A welding robot's forearm is turned by a servo motor through a spur stage ahead of its reducer. This part is the small gear on the motor's shaft. Distances count from the motor's flange face.

- Shaft: 22 mm across, ending at 45 mm, with a shoulder 25 across at 6 mm. Its key is 6 wide and stands 2.5 proud. The shaft's end has an M8 thread.
- Mating wheel: 84 teeth, module 2, 20 degree pressure angle, from 25 to 45 mm, on an axis 114 mm away.
- The gear turns in a pocket 70 across and 59 deep, in grease. It enters the wheel endways, with the motor.
- Motor torque 20 N m at peak; up to 4,550 rpm, both ways.
- The shop can't finish teeth after hardening; a gear shop can.
- 600 a year.

The centre distance settles the teeth: 2 × 114 / 2 − 84 = 30. The pitch circle is 60 mm, so the teeth carry 20 / 0.030 = 670 N and run at 14 m/s. The force is small; wear and noise at that speed decide.

I therefore take 16MnCr5, hobbed with 0.03 mm of stock on each flank and case-hardened. The bore is ground, and the gear shop hones the flanks from it. Each tooth is 0.08 thinner for backlash.

The teeth run from 23 to 46 mm, so they overlap the wheel at both ends. A hub 35 across reaches back to the shaft's shoulder and leaves 3.7 mm over the keyway. The gear ends 1 mm past the shaft, so a washer under the M8 screw presses on the gear and not on the shaft. The leading tooth tips are chamfered to find the wheel's gaps. A radius of 0.8 between hub and teeth avoids a sharp corner in the quench.

The part in CadQuery (millimetres):

```python
"""J4 pinion."""

import math
import cadquery as cq

LEAD = 0.8  # chamfer of the leading tooth tips

# AC servo motor. Its flange face lies at z = 0, the shaft points to +z.
shaft = (22, 45)  # across, long
key = (6, 2.5)  # DIN 6885: wide, proud of the shaft

# The spur stage
module = 2
count = 30
width = 20

SHOULDER_STEP = 6  # a motor shaft's shoulder stands so far out of the flange

BACKLASH = 0.08
PRESSURE_ANGLE = 20
QUENCH_RADIUS = 0.8  # in the corners of what is hardened


def polar(r, angle):
    return r * math.cos(math.radians(angle)), r * math.sin(math.radians(angle))


def teeth(module, count, z0, z1):
    """An involute gear from z0 to z1, with a tooth on +x."""
    pitch, angle = module * count / 2, math.radians(PRESSURE_ANGLE)
    base, root, tip = pitch * math.cos(angle), pitch - 1.25 * module, pitch + module
    foot = max(base, root)
    middle = (foot + tip) / 2 - 0.2 * module

    def involute(a):
        return math.tan(a) - a

    def half(r):
        return math.degrees(
            (math.pi * module / 2 - BACKLASH) / (2 * pitch)
            + involute(angle)
            - involute(math.acos(min(base / r, 1)))
        )

    def p(r, way, k):
        return polar(r, 360 * k / count + way * half(r))

    profile = cq.Workplane("XY", origin=(0, 0, z0)).moveTo(*p(root, -1, 0))
    for k in range(count):
        if foot > root:
            profile = profile.lineTo(*p(foot, -1, k))
        profile = (
            profile.threePointArc(p(middle, -1, k), p(tip, -1, k))
            .threePointArc(p(tip, 0, k), p(tip, 1, k))
            .threePointArc(p(middle, 1, k), p(foot, 1, k))
        )
        if foot > root:
            profile = profile.lineTo(*p(root, 1, k))
        profile = profile.threePointArc(p(root, 0, k + 0.5), p(root, -1, k + 1))
    return profile.close().extrude(z1 - z0)


# Hub, start of the teeth and end of the pinion, in its motor's frame
across, length = shaft
hub, start, end = round(1.6 * across), length - width - 2, length + 1

body = (
    cq.Workplane("XZ")
    .moveTo(0, SHOULDER_STEP)
    .lineTo(hub / 2, SHOULDER_STEP)
    .lineTo(hub / 2, start - QUENCH_RADIUS)
    .tangentArcPoint((hub / 2 + QUENCH_RADIUS, start), relative=False)
    .lineTo(hub / 2 + 1, start)
    .lineTo(hub / 2 + 1, end)
    .lineTo(0, end)
    .close()
    .revolve(360, (0, 0), (0, 1))
)

# A keyed bore for the motor's shaft, DIN 6885
wide, proud = key
bore = cq.Workplane("XY").circle(across / 2).extrude(end + 1)
keyway = cq.Workplane("XY").box(
    across / 2 + proud + 0.3, wide, end + 1, centered=(False, True, False)
)

# Takes the corner off the teeth at the end face
tip = module * (count + 2) / 2
tip_chamfer = (
    cq.Workplane("XZ")
    .polyline([(tip - LEAD - 1, end + 1), (tip + 1, end + 1), (tip + 1, end - LEAD - 1)])
    .close()
    .revolve(360, (0, 0), (0, 1))
)

result = (
    teeth(module, count, start, end)
    .union(body)
    .cut(bore)
    .cut(keyway)
    .cut(tip_chamfer)
)
```
